Design the nose for a life-size plush cat, 20,000 a year, which people will stroke, pinch and pull with up to 90 N. It sits on a flat muzzle of hard ABS, over fur backing squeezed to 0.8 mm, and must cover the 5.8 × 4.2 mm hole cut in that cloth. The muzzle has one socket, the datum, 5.1 × 3.5 mm with rounded corners, 6 mm deep and narrowing to 4.9 × 3.3 mm at its floor; the muzzle's flat is an oval 21 mm wide and 36 mm high, centred 9.3 mm below the socket, and the mouth begins about 17 mm below it.

Pulling is the hard case, so the nose is one PVC moulding with its own stem, cemented into the socket. The stem is 6.8 mm long: the socket's depth plus the squeezed cloth. It narrows with the socket, from 5 × 3.4 mm at its root to 4.8 × 3.2 mm at its tip, which leaves 0.05 mm all round at the socket's floor. At its root 90 N gives 90 / 15.3 = 6 MPa, and on the cement about 1 MPa. Its oblong section also keeps the nose upright.

The visible part is a rounded triangle, 13 mm wide and 11 mm high, which covers the hole with cloth to spare all round, so its flat back clamps the edge. It stands 4.6 mm proud. The sides are nearly straight for the first 2.1 mm and then round inward to a small top, which gives fingers little to hold.

Two shallow nostrils are sunk from the front, in the direction the mould opens. The parting is at the back face, where the fur hides it.

The part in build123d (millimetres):

```python
"""Nose. Its back clamps the cloth on the muzzle; its flat stem sets it upright.

The back is on z = 0, the front looks to +z and +y is up. The axis of the stem and its socket is at y = 0.8.
"""

from build123d import *

NIP = 0.8  # thickness of the cloth, squeezed between nose and muzzle
NOSE_WIDTH, NOSE_HEIGHT = 13, 11
NOSE_RISE = 4.6
NOSE_STEM = (5, 3.4, 1.4, 6)
NOSE_STEM_Y = 0.8
STEM_TAPER = 0.1
CUT = Mode.SUBTRACT


def oblong(x0, x1, y0, y1, radius=0.0):
    face = Face.make_rect(x1 - x0, y1 - y0).translate(((x0 + x1) / 2, (y0 + y1) / 2))
    return face.fillet_2d(radius, face.vertices()) if radius else face


def nose_outline(grow=0.0):
    with BuildSketch() as shield:
        with BuildLine():
            w, h = NOSE_WIDTH / 2 + grow, NOSE_HEIGHT / 2 + grow
            Spline((0, -h - 1), (0.55 * w, -0.4 * h), (w, 0.45 * h), (0, h - 1), (-w, 0.45 * h), (-0.55 * w, -0.4 * h), periodic=True)
        make_face()
    return shield.sketch


def stem_outline(stem, grow=0.0):
    width, height, radius, _ = stem
    return oblong(-width / 2 - grow, width / 2 + grow, -height / 2 - grow, height / 2 + grow, radius + grow)


def stem_body(stem, *levels, mode=Mode.ADD):
    """A stem or its socket, through levels of (growth, height)."""
    add(Solid.make_loft([stem_outline(stem, grow).outer_wire().translate((0, 0, z)) for grow, z in levels], ruled=True), mode=mode)


with BuildPart() as nose:
    for z, grow in ((0, 0), (NOSE_RISE - 2.5, -0.15)):
        with BuildSketch(Plane.XY.offset(z)):
            add(nose_outline(grow))
    loft()
    for z, grow in ((NOSE_RISE - 2.5, -0.15), (NOSE_RISE - 1.2, -0.7), (NOSE_RISE - 0.4, -1.7), (NOSE_RISE, -3)):
        with BuildSketch(Plane.XY.offset(z)):
            add(nose_outline(grow))
    loft()
    with Locations([(way * 3, -0.2, NOSE_RISE + 0.2) for way in (1, -1)]):  # nostrils
        Sphere(1.5, mode=CUT)
    with Locations((0, NOSE_STEM_Y)):
        stem_body(NOSE_STEM, (0, 0), (-STEM_TAPER, -NIP - NOSE_STEM[3]))

result = nose.part
```
